The front end of a switch's slide rail needs a piece that clamps to the rack post and gives the fingers something to pull. Datum: centre of the post's screw hole, on the post's front face; mm.

- Slide rail: its inner wall is 12.55 inboard, with a flat from 3 to 16 behind the datum, 27.5 high inside.
- The panel's edge is 8.75 outboard; go no further.
- A nut 8.2 across stands up to 1.9 proud of the post and may sit 0.8 off centre sideways.
- The M5 screw's washer is 11.5 across, with a rim 1.2 wide.
- Latch claws lie 9 above and below the centre.
- Pull forward: 17 N to slide the switch, 150 N from a hard tug.
- It must make electrical contact through the post's paint.
- Indoor use. 50,000 a year.

A Z of 2 mm galvanised HX340LAD does all three jobs: a foot to spot weld inside the slide rail, a plate on the post, and a tab turned forward at the panel's edge. It is 16.6 high, which leaves the claws 0.7 mm on each side.

The slot is 10.8 × 8.8 mm, so the nut has 1.3 mm sideways against the 0.8 it needs. I run the slot on through the tab's bend, because the washer would otherwise ride up on the bend's radius. That leaves two arms, 3.9 mm high at the least. In 1.5 mm DX51D, by my estimate, they would bend above some 70 N: enough for sliding, but short of the 150 asked. So the sheet is 2 mm HX340LAD: it yields at 340 MPa or more and still takes the tight bends. The two arms' section modulus is 2 × 3.9 × 2² / 6 = 5.2 mm³, and with the pull some 10 mm away they hold to 5.2 × 340 / 10, about 175 N. Thicker sheet would stop the screw going in: its washer has to pass the tab and reaches 5.75 + 0.8 = 6.55 mm from the datum, where the tab's inner face lies at 6.75.

Two half-sheared pips, 1.5 across and 0.4 high, face the post. The screw presses them through the paint.

All of it comes off one progressive die, and tumbling takes the burr off the finger tab.

CAD program (FreeCAD, mm):

```python
"""Ear. Its foot is spot welded into the slide rail. The rack screw clamps the plate on the post; the tab is pulled.

x runs back from the post's front face, y inboard and z up. The brief's datum, the screw hole's centre, is at y = 8.5.
"""

import FreeCAD as App
import Part
from FreeCAD import Vector

R = 1.2  # inside radius of its bends
CORNER = 0.8  # of punched outlines
PLAY = 0.25  # a side, between pieces that slide
RACK_HOLES = 465.1
RACK_OPENING = 450
PEG_Y = 8.5
POST_EDGE = PEG_Y + (RACK_HOLES - RACK_OPENING) / 2
RACK_PANEL = 482.6
SWITCH_WIDTH, FLOAT = 438, 1  # each slide rail floats sideways, for holes 465.1 +- 1.6 apart
NUT_D = 8.2
PLATE_DEPTH = POST_EDGE + PLAY - FLOAT
INNER_T = 1
INNER_FACE = PEG_Y + (RACK_HOLES - SWITCH_WIDTH) / 2
EAR_T, EAR_FOOT, EAR_HALF, EAR_SLOT = 2, 14.5, 8.3, NUT_D + 0.6  # HX340LAD; a thicker tab would stop the screw's washer
PIP_D, PIP_H, PIPS = 1.5, 0.4, [(PEG_Y, -6.35), (PEG_Y, 6.35)]
GRIP_Y = PEG_Y - (RACK_PANEL - RACK_HOLES - EAR_T) / 2  # the pull tabs end at the EIA-310 panel's width
GRIP_END = -7.5  # pull tab
SLOT_END = -4.2  # the slot runs on through the tab's bend, and leaves room for the screw's washer

foot, plate = INNER_FACE - INNER_T - EAR_T / 2, -PIP_H - EAR_T / 2
half = EAR_T / 2

# Corners of the two bends
foot_outside, foot_inside = (plate - half, foot + half), (plate + half, foot - half)
grip_outside, grip_inside = (plate + half, GRIP_Y - half), (plate - half, GRIP_Y + half)


def bend_edges(shape, *corners):
    """Selects the upright edges at two corners of the section."""
    points = [Vector(x, y, 0) for x, y in corners]
    return [e for e in shape.Edges if any(e.CenterOfMass.distanceToPoint(p) < 1e-3 for p in points)]


def edges_along_y(shape):
    """Selects the straight edges that run along y."""
    return [e for e in shape.Edges if isinstance(e.Curve, Part.Line) and abs(e.Curve.Direction.y) > 0.999]


# Bent strip
outline = [
    (EAR_FOOT, foot + half),
    foot_outside,
    grip_inside,
    (GRIP_END, GRIP_Y + half),
    (GRIP_END, GRIP_Y - half),
    grip_outside,
    foot_inside,
    (EAR_FOOT, foot - half),
]
section = Part.makePolygon([Vector(x, y, -EAR_HALF) for x, y in outline + outline[:1]])
part = Part.Face(section).extrude(Vector(0, 0, 2 * EAR_HALF))
part = part.makeFillet(R, bend_edges(part, foot_inside, grip_inside))
part = part.makeFillet(R + EAR_T, bend_edges(part, foot_outside, grip_outside))

# Round corners of the foot and the pull tab
ends = [
    e for e in edges_along_y(part)
    if min(abs(e.CenterOfMass.x - GRIP_END), abs(e.CenterOfMass.x - EAR_FOOT)) < 1e-3
]
part = part.makeFillet(2, ends)

# Slot for the rack screw
r = EAR_SLOT / 2
left, right = PEG_Y - FLOAT, PEG_Y + FLOAT
slot_outline = Part.Wire(
    [
        Part.LineSegment(Vector(0, left, -r), Vector(0, right, -r)).toShape(),
        Part.Arc(Vector(0, right, -r), Vector(0, right + r, 0), Vector(0, right, r)).toShape(),
        Part.LineSegment(Vector(0, right, r), Vector(0, left, r)).toShape(),
        Part.Arc(Vector(0, left, r), Vector(0, left - r, 0), Vector(0, left, -r)).toShape(),
    ]
)
screw_slot = Part.Face(slot_outline).extrude(Vector(-PIP_H - EAR_T, 0, 0))
tab_slot = Part.makeBox(
    -2 * SLOT_END, PLATE_DEPTH, EAR_SLOT, Vector(SLOT_END, PEG_Y - PLATE_DEPTH, -EAR_SLOT / 2)
)
tab_slot = tab_slot.makeFillet(CORNER, edges_along_y(tab_slot))
part = part.cut(screw_slot).cut(tab_slot)

# Pips toward the post, pressed out from the plate's front
pips = Part.makeCompound(
    [Part.makeCylinder(PIP_D / 2, PIP_H, Vector(-PIP_H, y, z), Vector(1, 0, 0)) for y, z in PIPS]
)
part = part.fuse(pips.Solids).cut(pips.translated(Vector(-EAR_T, 0, 0)))

result = part.removeSplitter()
Part.show(result)
```
